- Fixed outer panel on a cargo box's side, between the rear door and the box's rounded rear corner.
- Datum: the shut door's rear edge, measured rearward. The corner sheet begins at 307 mm.
- Above and below, the box's side strips leave an opening 738 mm high.
- Two flat pillar faces lie behind it, from 6 to 56 and from 272 to 322 mm. The corner sheet also needs part of the second.
- The neighbouring skins stand 2 mm out from the pillars, and this one should be flush.
- The door must swing without touching it.
- People lean on it with up to 300 N and run their hands along its edges.
- Sun, rain and washing; 400 a year.

Flush with its neighbours means 2 mm sheet. The free span between the pillars is 216 mm. Treated as a long plate held along both sides, 300 N in the middle presses it in by about 2 mm, and it springs back.

The blank is 299 x 737 mm. That leaves 4 mm to the door and 4 mm to the corner sheet, so the seams match, and 0.5 mm above and below. It covers the whole first pillar and 31 mm of the second, which leaves the rest for the corner sheet.

Bonding to those two faces keeps the outside free of screws and spreads the load. The sheet is 5052-H32, laser-cut flat with 2 mm corner radii. Its edges are within reach of hands, so they are broken by 0.3 mm on both sides before powder coating, which also helps the coat to hold there.

CAD program (CadQuery, mm):

```python
"""Rear panel. x runs rearward, and the shut door's rear edge is at x = 778; y runs up, and the opening begins at y = 620; z = 0 is the middle of the sheet."""

import cadquery as cq

SEAM = 0.5
DECK_Z = 570
ROOF_Z = 1410
SHEET = 2
GAP = 4
EDGE_BREAK = 0.3  # on the cut edges that hands meet
SEAMS = (-562, -290, 245, 780, 1083)
BEAM_H = 50
DOOR_Z = (DECK_Z + BEAM_H, ROOF_Z - SHEET - BEAM_H)

x0, x1 = SEAMS[3] + GAP / 2, SEAMS[4] - GAP / 2
y0, y1 = DOOR_Z[0] + SEAM, DOOR_Z[1] - SEAM

result = (
    cq.Workplane("XY", origin=(x0, y0, 0))
    .box(x1 - x0, y1 - y0, SHEET, centered=(False, False, True))
    .edges("|Z")
    .fillet(2)
    .faces("|Z")
    .edges()
    .chamfer(EDGE_BREAK)
)
```
